On a vacuum gripper, each cup beam hangs on two rods that slide in sleeves. This bracket holds one sleeve beside the gripper's main profile.

- Main profile: 80 mm high side face with two horizontal 8 mm T-slots, 20 above and 20 below its middle, for M8 screws.
- Sleeve: vertical, its axis 85 mm from that face. It has a 30.05 mm land, 70 long, centred on the profile's middle, to be pressed in from above, and a 34 mm collar on top.
- Load: 300 N down at the sleeve, and in fast moves 130 N sideways, acting 278 mm below the profile's middle.
- The sleeve must stay upright; the bracket must not turn on the profile.
- The gripper's weight is taken from the payload, so keep it light.
- 2,400 a year.

The outline is the same at every height, and 2,400 a year pay for a die. So the bracket is a 6063-T6 extrusion, sawn to 70 mm, then bored and drilled, and anodised.

Seen from above it has a foot 80 wide and 15 thick on the profile, a 20 mm web, and a nose 42 wide round the 30 mm bore. That leaves 6 mm of wall at the sides of the sleeve. The height matches the sleeve's land, so the whole land is gripped and its collar rests on top.

Two 9 mm holes sit diagonally, one for each T-slot, 60 mm apart sideways and 40 in height. Spread like this, two screws keep the bracket from turning. The loads are small: 300 N on a 65 mm lever bends the 20 × 70 mm web with under 2 MPa, and 130 N on 278 mm twists it with about 5.

The part in build123d (millimetres):

```python
"""Guide block, z up. The origin is on the sleeve's axis, at the bracket's underside; the profile's face is at x = -85 and its middle at z = 35."""

import math
from collections import namedtuple
from build123d import *

LEAD = 1  # lead-in chamfer
POINT = 1 / math.tan(math.radians(59))  # slope of a drill's point
CLEAR = {3: 3.4, 4: 4.5, 5: 5.5, 6: 6.6, 8: 9, 10: 11, 12: 13.5, 16: 17.5, 20: 22, 24: 26}
FORE = (1, 0, 0)
UP = (0, 0, 1)
DOWN = (0, 0, -1)
ORIGIN = (0, 0, 0)
CUT = Mode.SUBTRACT
Holes = namedtuple("Holes", "spots way drill depth kind size reach pitch")
Seat = namedtuple("Seat", "at way steps")  # a stepped bore from the face at "at": (diameter, depth) from wide to narrow


def drilled(spots, way, d, depth):
    return Holes(spots, way, d, depth, "drill", d, depth, 0)


def aim(at, way, across=None):
    """A place whose z points that way."""
    return Plane(at, x_dir=across, z_dir=way).location


def chamfered(profile):
    """Corners (u, v) or (u, v, chamfer) as plain points."""
    points = []
    for before, corner, after in zip(profile[-1:] + profile[:-1], profile, profile[1:] + profile[:1]):
        if len(corner) == 2:
            points.append(corner)
            continue
        for other in (before, after):
            share = corner[2] / math.dist(corner[:2], other[:2])
            points.append((corner[0] + (other[0] - corner[0]) * share, corner[1] + (other[1] - corner[1]) * share))
    return points


def turn(profile, at=ORIGIN, way=UP, mode=Mode.ADD):
    """Revolves a half section of (radius, height) about the axis through at."""
    plane = Plane(at, z_dir=way)
    half = Face(Wire.make_polygon([plane.from_local_coords((r, 0, z)) for r, z in chamfered(profile)]))
    revolve(half, Axis(at, way), mode=mode)


def cut_holes(*tables):
    cutters = []
    for holes in tables:
        r, tip = holes.drill / 2, holes.drill / 2 * POINT
        wall = [(holes.size / 2, -1), (holes.size / 2, holes.reach)] + ([(r, holes.reach), (r, holes.depth)] if holes.kind != "drill" else [])
        half = Face(Wire.make_polygon([(u, 0, v) for u, v in [(0, -1), *wall, (0, holes.depth + tip)]]))
        cutters += [aim(spot, holes.way) * Solid.revolve(half, 360, Axis.Z) for spot in holes.spots]
    if cutters:
        add(cutters, mode=CUT)


def cut_seats(*seats):
    for seat in seats:
        mouth = seat.steps[0][0] / 2
        wall, top = [(0, 0), (mouth + LEAD, 0)], LEAD
        for d, depth in seat.steps:
            wall, top = wall + [(d / 2, top), (d / 2, depth)], depth
        turn(wall + [(0, top)], seat.at, seat.way, CUT)


SPINE_W = 80
SPINE_X = 150
SLOT_PITCH = 40
HANGER_X = 275
SLEEVE_D = 30
BLOCK_H, BLOCK_T, BLOCK_NOSE, BLOCK_W = 70, 15, 42, 80
BLOCK_BACK = HANGER_X - SPINE_X - SPINE_W / 2
BLOCK_HALF = [(-BLOCK_BACK, -BLOCK_W / 2), (BLOCK_T - BLOCK_BACK, -BLOCK_W / 2), (BLOCK_T - BLOCK_BACK, -15), (BLOCK_T + 5 - BLOCK_BACK, -10), (-28, -10), (-14, -BLOCK_NOSE / 2), (11, -BLOCK_NOSE / 2), (BLOCK_NOSE / 2, -11)]
BLOCK_OUTLINE = BLOCK_HALF + [(u, -v) for u, v in BLOCK_HALF[::-1]]
BLOCK_SEAT = Seat((0, 0, BLOCK_H), DOWN, [(SLEEVE_D, BLOCK_H + 1)])
BLOCK_BOLTS = drilled([(-BLOCK_BACK, s * 30, BLOCK_H / 2 + s * SLOT_PITCH / 2) for s in (-1, 1)], FORE, CLEAR[8], BLOCK_T + 1)

with BuildPart() as block:
    with BuildSketch():
        Polygon(*BLOCK_OUTLINE, align=None)
    extrude(amount=BLOCK_H)
    cut_seats(BLOCK_SEAT)
    cut_holes(BLOCK_BOLTS)

result = block.part
```
